Lid for the electronics of a drone that flies in dripping tunnels.

- Datum: on the deck's top, midway between the four rotors; x forward, z up.
- Seat: a gasketed rim at z = 23, 5 wide. Outline: x 38 to 189, half-width 40 at both ends and 65 from x = 54 to 148. M3 screws from below at (47, ±41), (120, ±58), (180, ±37).
- Inside: boards, their sockets and a fan up to about z = 43, and above them loops of spare lead up to z = 88.
- Warm air leaves at the rear, z = 42, through a 60 × 32 mesh.
- A 12 mm push button on top near the front, within 15 of the centre line, clear of the rotor discs. A 10 mm status light on the right.
- A stiffening plate goes on the roof: four 2.9 mm screws, 30 × 106 apart, about x = 104.
- Limits: z = 125, y = ±80.
- 25 a year.

The cover carries little load but has many openings and bosses, and only 25 are needed, so it is sintered in PA12 with 1 mm walls. Sloping facets shed drips and stiffen the thin shell.

The roof is at z = 102, above the loops of lead. Six bosses, 10 mm across, hold threaded inserts, because the lid comes off for service and bare nylon threads would wear.

The raised boss on each side hangs about 10 mm below the rim, 0.6 mm outside the base. It acts as a drip skirt along the middle of the seam. Four slots, 52 × 3 mm, let air out through the rear wall behind the mesh.

The button sits on the centre line of the front slope, on a raised pad. The status light's hole is in the floor of a dish in the right boss. Four posts under the roof take the plate's screws, closed below so that no water follows them. The back also has a stepped hollow between two buttresses.

The model, in CadQuery:

```python
"""Housing cover. Faceted shell. Two buttresses flank the stepped hollow in its back; each side's boss hangs over the seam as a drip skirt."""

import math
import cadquery as cq

INSERT_HOLE = 4
PILOT = 2.3
PILOT_DEPTH, SMALL_DEPTH = 9, 6
BOND_GAP = 0.3  # play of the status light and the button in their holes
HOUSING_PLAN = [(38, 40), (54, 65), (148, 65), (189, 40)]
HOUSING_TOP, WALL, COVER_WALL, SEAM_Z, FLANGE_W, FLANGE_T = 102, 1.2, 1, 21, 5, 2
FACETS = [((125, 0, 102), 0, 60), ((105, 61, 102), 90, 30), ((80, 61, 102), 135, 28), ((125, 61, 102), 50, 34), ((74, 0, 102), 180, 80), ((38, 0, 76), 180, 18),
          ((189, 0, 46), 0, 22), ((54, 65, 40), 147, 9)]
HOLLOWS = [((72, 0, 97), 0, 0, [(-50, -16), (0, -29), (0, 29), (-50, 16)], 40),
           ((62, 0, 91), 22, 0, [(-36, -7), (0, -19), (0, 19), (-36, 7)], 40),
           ((74, 54, 89), 14, 12, [(-46, -24), (0, 0), (-6, 24), (-46, 24)], 25)]
HOLLOW_DEPTH, BOSS_ROOT, SKIRT_GAP = 24, 3, 0.6
GILL_AT, GILL, GILL_DEPTH, GILL_BEVEL = (48, 51.5, 56), [(-6, -19), (6, -19), (6, 12), (-6, 17)], 3.5, 40
GASKET_GAP = 2
PILLAR_D = 10
COVER_SCREWS = [(47, 41), (120, 58), (180, 37)]
TOP_X = 104
TOP_SCREWS = (30, 106)
RIDGE_X, RIDGE_W, RIDGE_L, RIDGE_H = 80, 7, 74, 3
BOSS_FACE, BOSS_H, BOSS_BEVEL = [(73, 18), (124, 18), (136, 34), (134, 66), (117, 86), (82, 86), (68, 74), (62, 46)], 10, 30
DISH_FLOOR, DISH_DEPTH, DISH_BEVEL = [(83, 28), (114, 28), (120, 37), (119, 60), (110, 71), (87, 71), (79, 65), (75, 47)], 8, 42
BAR_AT, BAR_SIZE, PIP_AT, PIP_D, PIP_H, PANEL_T = (100, 82), (14, 4), (72, 72), 4, 1.5, 1.5
BROW_X, BROW_SIZE, BROW_CHAMFER = 156, (60, 46), 8
LED_AT, BUTTON_X, LED_D, BUTTON_D = (96, 34), 166, 10, 12
VENTS = 4
VENT_L = 52
VENT_W = 3
VENT_PITCH = 7
VENT_Z = 42
SIDES = (1, -1)
UP = (0, 0, 1)
ASTERN = (-1, 0, 0)
LEFT = (0, 1, 0)


def polar(r, angle):
    return r * math.cos(math.radians(angle)), r * math.sin(math.radians(angle))


def both(points):
    """Each (x, y) and its twin on the right side."""
    return [(x, side * y) for x, y in points for side in SIDES]


def closed(half):
    """A whole outline from its left half, which runs from rear to front."""
    return [(x, -y) for x, y in half] + half[::-1]


def pattern(dx, dy, x=0):
    """The corners of a rectangle about (x, 0)."""
    return both([(x + dx / 2, dy / 2), (x - dx / 2, dy / 2)])


def block(xs, ys, zs):
    size = [b - a for a, b in (xs, ys, zs)]
    return cq.Workplane("XY").box(*size, centered=False).translate((xs[0], ys[0], zs[0]))


def rounds(points, z, d, height):
    """Upright bosses or holes from the level z; a negative height goes down."""
    return cq.Workplane("XY", origin=(0, 0, z)).pushPoints(points).circle(d / 2).extrude(height)


HOUSING_REAR, HOUSING_FRONT, HOUSING_Y = HOUSING_PLAN[0][0], HOUSING_PLAN[-1][0], HOUSING_PLAN[1][1]
COVER_Z = SEAM_Z + GASKET_GAP
TOP_HOLES = pattern(*TOP_SCREWS, TOP_X)


def housing_plan(inset=0):
    """The housing's outline at the cover's lower edge, ready to extrude."""
    plan = cq.Workplane("XY", origin=(0, 0, COVER_Z)).polyline(closed(HOUSING_PLAN)).close()
    return plan.offset2D(-inset, "intersection") if inset else plan


def facet_normal(number, side=1):
    _, bearing, elevation = FACETS[number]
    flat, rise = polar(1, elevation)
    return cq.Vector(*polar(flat, side * bearing), rise)


def on_roof(number, x):
    """The place on the centre line of a sloping facet; its x runs across the robot and its y up the slope."""
    (x0, _, z0), normal = FACETS[number][0], facet_normal(number)
    return cq.Plane((x, 0, z0 - (x - x0) * normal.x / normal.z), (0, normal.x, 0), normal)


BROW_SEAT = on_roof(0, BROW_X)
DISH_Y = HOUSING_Y + BOSS_H - DISH_DEPTH
BUTTON_SEAT = on_roof(0, BUTTON_X)  # between the rotors' discs, reached from ahead


def brow(inset=0):
    width, height = [size - 2 * inset for size in BROW_SIZE]
    return cq.Sketch().rect(width, height).vertices().chamfer(BROW_CHAMFER - inset / 2)


def beyond(plane, offset=0):
    """All that lies in front of a plane."""
    size = 3 * HOUSING_FRONT
    return cq.Workplane(plane).workplane(offset=offset).rect(size, size).extrude(size)


def bevelled(plane, outline, depth, bevel, grow):
    """A boss or a hollow whose small face is the outline on a plane, and which widens behind it; grow moves all its faces outward."""
    lean = math.radians(bevel)
    return (
        cq.Workplane(plane)
        .workplane(offset=-depth)
        .polyline(outline)
        .close()
        .offset2D(depth * math.tan(lean) + grow / math.cos(lean), "intersection")
        .extrude(depth + grow, taper=bevel)
    )


def faceted_body(wall):
    """The cover's outside, or with a wall the room in it. Its right half is cut and then mirrored."""
    body = housing_plan(wall).extrude(HOUSING_TOP - wall - COVER_Z)
    for number, ((x, y, z), _, _) in enumerate(FACETS):
        normal = facet_normal(number, -1)
        body = body.cut(beyond(cq.Plane((x, -y, z), normal.cross(cq.Vector(UP)), normal), -wall))
    for (x, y, z), aft, outward, outline, bevel in HOLLOWS:
        place = cq.Location((x, -y, z), (0, 1, 0), -aft) * cq.Location((0, 0, 0), (1, 0, 0), 180 + outward)
        body = body.cut(bevelled(cq.Plane(place), outline, HOLLOW_DEPTH, bevel, wall))
    x, y, z = GILL_AT
    normal = facet_normal(7, -1)
    gill_plane = cq.Plane(cq.Vector(x, -y, z) - normal * GILL_DEPTH, normal.cross(cq.Vector(UP)), normal * -1)
    body = body.cut(bevelled(gill_plane, GILL, 2 * GILL_DEPTH, GILL_BEVEL, wall))
    boss_plane = cq.Plane((0, -HOUSING_Y - BOSS_H, 0), (1, 0, 0), (0, -1, 0))
    body = body.union(bevelled(boss_plane, BOSS_FACE, BOSS_H + BOSS_ROOT - wall, BOSS_BEVEL, -wall))
    dish_plane = cq.Plane((0, -DISH_Y, 0), ASTERN, LEFT)
    body = body.cut(bevelled(dish_plane, [(-x, z) for x, z in DISH_FLOOR[::-1]], DISH_DEPTH + 1, DISH_BEVEL, wall))
    body = body.cut(beyond(cq.Plane((0, 0, 0), ASTERN, LEFT)))
    return body.mirror("XZ", union=True)


room = faceted_body(COVER_WALL).cut(
    block((0, 2 * HOUSING_FRONT), (-2 * HOUSING_Y, 2 * HOUSING_Y), (COVER_Z, COVER_Z + FLANGE_T))
)

cover = faceted_body(0)
for side in SIDES:
    cover = cover.union(
        cq.Workplane("XZ")
        .workplane(offset=side * (HOUSING_Y + BOSS_H))
        .pushPoints([BAR_AT])
        .slot2D(*BAR_SIZE)
        .pushPoints([PIP_AT])
        .circle(PIP_D / 2)
        .extrude(side * PIP_H)
    )
cover = cover.union(cq.Workplane(BROW_SEAT).placeSketch(brow()).extrude(PANEL_T, taper=35))
cover = cover.union(
    cq.Workplane("XY", origin=(RIDGE_X, 0, HOUSING_TOP)).rect(RIDGE_W, RIDGE_L).extrude(RIDGE_H, taper=35)
)
cover = cover.cut(room)
cover = cover.cut(
    cq.Workplane(BROW_SEAT).workplane(offset=-COVER_WALL).placeSketch(brow(2 * COVER_WALL)).extrude(PANEL_T)
)
cover = cover.cut(housing_plan(FLANGE_W).extrude(FLANGE_T))
cover = cover.cut(
    block((HOUSING_REAR, HOUSING_FRONT), (-HOUSING_Y - SKIRT_GAP, HOUSING_Y + SKIRT_GAP), (0, COVER_Z))
)
cover = cover.union(rounds(both(COVER_SCREWS), COVER_Z, PILLAR_D, SMALL_DEPTH + WALL))
cover = cover.cut(rounds(both(COVER_SCREWS), COVER_Z, INSERT_HOLE, SMALL_DEPTH))
cover = cover.union(rounds(TOP_HOLES, HOUSING_TOP - COVER_WALL, 3 * PILOT, -PILOT_DEPTH - 1))
cover = cover.cut(rounds(TOP_HOLES, HOUSING_TOP, PILOT, -PILOT_DEPTH - 1))

# Slots through the wall behind a mesh
cover = cover.cut(
    cq.Workplane("YZ", origin=(HOUSING_REAR + COVER_WALL, 0, VENT_Z))
    .rarray(VENT_L, VENT_PITCH, 1, VENTS)
    .slot2D(VENT_L, VENT_W)
    .extrude(-WALL)
)
cover = cover.cut(
    cq.Workplane("XZ", origin=(LED_AT[0], -DISH_Y, LED_AT[1])).circle((LED_D + BOND_GAP) / 2).extrude(-COVER_WALL)
)
cover = cover.cut(
    cq.Workplane(BUTTON_SEAT)
    .workplane(offset=PANEL_T - 2 * WALL)
    .circle((BUTTON_D + BOND_GAP) / 2)
    .extrude(3 * WALL)
)

result = cover
```
